At the blind end of a toy's battery bay, two AAA cells lying 11.4 mm apart and pointing opposite ways have to be joined in series: one presents its plus pip, the other its minus end through a soldered coil spring of 3.8 mm outside and 3.0 mm inside diameter. The joining piece slides down a slot 22.6 mm wide and 0.5 mm deep in the end wall; from the bay's floor, the cells' axes are 5.4 mm up, the door is at 11.5 mm, and between the cells a 3.8 by 1.2 mm opening goes through the 1.4 mm floor. Beside the pip, two ribs 4.2 mm apart stand out to 1.5 mm from the end wall, so that a cell put in backwards makes no contact. It carries 0.3 A and about 4 N from each cell, must stay in when the cells are changed, and 100,000 are wanted a year.

A single strip across both cells needs no wire and no joint between them. I stamp it from 0.4 mm DC01 steel and nickel-plate it, so that it makes good contact and takes the spring's solder.

It is 21.4 mm wide, which leaves 1.2 mm in the slot, and 11.3 mm high, just below the door. Two dimples, 11.4 mm apart and 5.4 mm above the floor, stand 0.6 mm toward the cells. One meets the pip between its ribs, 0.5 mm behind their fronts; the other, 3.0 mm across its foot, fits inside the spring and centres it.

Nothing is soldered below this end, so the strip needs its own hold. A 3.4 mm wide tab drops through the floor's opening and is folded outward once the strip is in place. It reaches 1.2 mm behind the strip, under the bay's wall, and stops the strip from following a cell out. The blank stays flat until then, so it can slide in from above.

The part in build123d (millimetres):

```python
"""Cell bridge, with its tab folded.

y runs up from the bay's floor to the door, and z from the end wall toward the cells; x = 0 is midway between them.
BACK_Y, CELL_Y, BAY_FLOOR and DOOR_Y are heights from the seam of the toy's body, 8.4 mm below the bay's floor.
"""

from build123d import *

BACK_Y = 21.5
CELL_Y = 13.8
CELL_PITCH = 11.4
BAY_FLOOR = 8.4
BAY_WALL = 1.4
CONTACT_THICK = 0.4
CONTACT_WIDTH = 10
TAG_WIDTH = 3.4
DIMPLE_D, DIMPLE_HEIGHT, TAB_FOLD = 1.8, 0.6, 1.2  # a dimple meets a cell's pip or centres a spring; the bridge's tab is folded under the bay
DOOR_THICK = 1.6
DOOR_Y = BACK_Y - DOOR_THICK
CONTACT_HEIGHT = DOOR_Y - BAY_FLOOR - 0.2
UP = (Align.CENTER, Align.CENTER, Align.MIN)
CUT = Mode.SUBTRACT


def polygon(points):
    """A sketch through corners (a, b), or (a, b, radius) where one is rounded."""
    corners = [p[:2] for p in points]
    area = sum(a[0] * b[1] - a[1] * b[0] for a, b in zip(corners, corners[1:] + corners[:1]))
    with BuildSketch() as sketch:
        Polygon(*(corners if area > 0 else corners[::-1]), align=None)
        for a, b, radius in (p for p in points if len(p) > 2):
            fillet(sketch.vertices().sort_by_distance((a, b, 0))[0], radius)
    return sketch.sketch


def bridge_corners(tab):
    w, t = (CONTACT_WIDTH + CELL_PITCH) / 2, TAG_WIDTH / 2
    return [(-t, -tab), (t, -tab), (t, 0), (w, 0, 0.6), (w, CONTACT_HEIGHT, 0.6), (-w, CONTACT_HEIGHT, 0.6), (-w, 0, 0.6), (-t, 0)]


def dimple_places(count):
    return [((k - (count - 1) / 2) * CELL_PITCH, CELL_Y - BAY_FLOOR) for k in range(count)]


def dimples(count):
    """Embosses a contact toward the cells."""
    for rise, mode in ((CONTACT_THICK, Mode.ADD), (0, CUT)):
        with Locations(*((x, y, rise) for x, y in dimple_places(count))):
            Cone(DIMPLE_D / 2 + DIMPLE_HEIGHT, DIMPLE_D / 2, DIMPLE_HEIGHT, align=UP, mode=mode)


def flat_bridge(tab):
    with BuildPart() as bridge:
        extrude(polygon(bridge_corners(tab)), CONTACT_THICK)
        dimples(2)
    return bridge.part


knee, t = -BAY_WALL - 0.05, CONTACT_THICK
with BuildPart() as bridge:
    add(flat_bridge(-knee))
    extrude(Plane.YZ * polygon([(knee, t), (knee, -TAB_FOLD), (knee - t, -TAB_FOLD), (knee - t, t, t - 0.05)]), TAG_WIDTH / 2, both=True)

result = bridge.part
```
